In a two-jaw gripper a piston rod moves forward and must push each jaw sideways. One rocking lever a side does this. Take its pivot as the datum, x toward the gripper's centre, z forward.

- Pivot: hardened 6 mm pin across a channel 17 mm wide.
- Rod: centre line at x 29.5. Its eye is 6 mm high and 9 mm wide, open toward both sides, and travels from z −13.5 to +13.5 with 385 N for each lever. The opposite lever enters the same eye as a mirror image.
- Jaw: slides 12.5 mm along x, 6.25 mm to each side of the pivot. Its underside is at z 6.5 and reaches 22.55 mm inward from the socket's centre, with a way 9.2 mm wide for the lever. The way's roof is at z 9.5 and rises to z 13 over the inner 10 mm. Its socket is 7 mm wide along x and 11 mm across, from z 9.8 to 16.5.
- The force ratio must stay constant over the stroke.
- Greased, up to four cycles a second.
- Quantity: 6,000 a year.

A constant ratio comes from two arms at a right angle, since both ends then move with the sine of one angle. I make them 27 and 12.5 mm, which swings the lever 30 degrees to each side and multiplies the force by 2.16.

Flat arms with a through bore suit pressing in a die, and 6,000 a year carries one. The lever is sintered steel, hardened, with the bore ground to 6.04 mm.

The round heads are 5.85 and 6.85 mm, 0.15 mm under their slots. At mid-stroke the long head's centre is 2.5 mm from the centre line and would strike the opposite one, so it is cut off 2 mm beyond its centre.

The arms are 8 mm thick and taper toward the heads, as the bending does. Behind the long head 385 N gives about 130 MPa. The hub fills the channel to 16.5 mm, which spreads the load on the pin and keeps the lever upright.

The part in FreeCAD (millimetres):

```python
"""Lever, with its pivot at the origin. The brief's x runs along -X here, and its z along +Y."""

import math
import FreeCAD as App
import Part
from FreeCAD import Vector

LEAD = 0.3
CHANNEL = 17
PIN_D = 6
LONG_ARM, SHORT_ARM = 27, 12.5
EYE_H, HEAD_SLOT, HEAD_PLAY = 6, 7, 0.15  # room for the round heads in the rod and in the jaw
LONG_HEAD, SHORT_HEAD, HEAD_TIP = EYE_H - HEAD_PLAY, HEAD_SLOT - HEAD_PLAY, 2  # the long arms' heads are cut short to pass each other
LEVER_T, LEVER_BORE, LEVER_EYE_R = 8, PIN_D + 0.04, 6.5
LONG_NECK_R, SHORT_NECK_R = 0.6, 0.2  # the arms taper from the eye toward these circles in their heads
HUB_D, HUB_L, HUB_FILLET = 10, CHANNEL - 0.5, 0.5


def arm_side(length, neck, head):
    """For an arm along +X, the points where its +Y side leaves the eye and meets the round head."""
    taper = math.asin((LEVER_EYE_R - neck) / length)
    sin, cos = math.sin(taper), math.cos(taper)
    reach = math.sqrt((head / 2) ** 2 - neck ** 2)
    return (Vector(LEVER_EYE_R * sin, LEVER_EYE_R * cos, 0),
            Vector(length + neck * sin - reach * cos, neck * cos + reach * sin, 0))


def lever_outline():
    """Eye, two tapered arms at a right angle, and their round heads: the long arm along -X, the short one along +Y.

    Returns the face, the corners at the necks and the corner between the arms.
    """
    eye, neck = arm_side(LONG_ARM, LONG_NECK_R, LONG_HEAD)
    long_eye_low, long_eye_top = Vector(-eye.x, -eye.y, 0), Vector(-eye.x, eye.y, 0)
    long_low, long_top = Vector(-neck.x, -neck.y, 0), Vector(-neck.x, neck.y, 0)

    eye, neck = arm_side(SHORT_ARM, SHORT_NECK_R, SHORT_HEAD)
    short_eye_right, short_eye_left = Vector(eye.y, eye.x, 0), Vector(-eye.y, eye.x, 0)
    short_right, short_left = Vector(neck.y, neck.x, 0), Vector(-neck.y, neck.x, 0)

    # the facing sides of the arms are both tangent to the eye and cross just outside it
    corner = (long_eye_top + short_eye_left) * (
        LEVER_EYE_R ** 2 / (LEVER_EYE_R ** 2 + long_eye_top.dot(short_eye_left)))

    tip_y = math.sqrt((LONG_HEAD / 2) ** 2 - HEAD_TIP ** 2)
    tip_top = Vector(-LONG_ARM - HEAD_TIP, tip_y, 0)
    tip_low = Vector(-LONG_ARM - HEAD_TIP, -tip_y, 0)

    edges = [
        Part.Arc(long_eye_low, Vector(LEVER_EYE_R, 0, 0), short_eye_right).toShape(),
        Part.LineSegment(short_eye_right, short_right).toShape(),
        Part.Arc(short_right, Vector(0, SHORT_ARM + SHORT_HEAD / 2, 0), short_left).toShape(),
        Part.LineSegment(short_left, corner).toShape(),
        Part.LineSegment(corner, long_top).toShape(),
        Part.Arc(long_top, Vector(-LONG_ARM, LONG_HEAD / 2, 0), tip_top).toShape(),
        Part.LineSegment(tip_top, tip_low).toShape(),
        Part.Arc(tip_low, Vector(-LONG_ARM, -LONG_HEAD / 2, 0), long_low).toShape(),
        Part.LineSegment(long_low, long_eye_low).toShape(),
    ]
    return Part.Face(Part.Wire(edges)), [long_low, long_top, short_right, short_left], corner


def edges_at(shape, points):
    """Edges whose middle lies at one of the points."""
    return [e for e in shape.Edges if any((e.CenterOfMass - p).Length < 0.01 for p in points)]


def circles(shape, radius):
    """Circular edges of the given radius."""
    return [e for e in shape.Edges if isinstance(e.Curve, Part.Circle) and abs(e.Curve.Radius - radius) < 0.01]


outline, necks, corner = lever_outline()
lever = outline.translated(Vector(0, 0, -LEVER_T / 2)).extrude(Vector(0, 0, LEVER_T))
lever = lever.makeFillet(1, edges_at(lever, necks))
lever = lever.makeFillet(3, edges_at(lever, [corner]))

hub = Part.makeCylinder(HUB_D / 2, HUB_L, Vector(0, 0, -HUB_L / 2))
lever = lever.fuse(hub).removeSplitter()
lever = lever.makeFillet(HUB_FILLET, [e for e in circles(lever, HUB_D / 2)
                                      if abs(e.CenterOfMass.z) < LEVER_T / 2 + 0.01])

lever = lever.cut(Part.makeCylinder(LEVER_BORE / 2, HUB_L + 2, Vector(0, 0, -HUB_L / 2 - 1)))
lever = lever.makeChamfer(LEAD, circles(lever, LEVER_BORE / 2))

result = lever
Part.show(result)
```
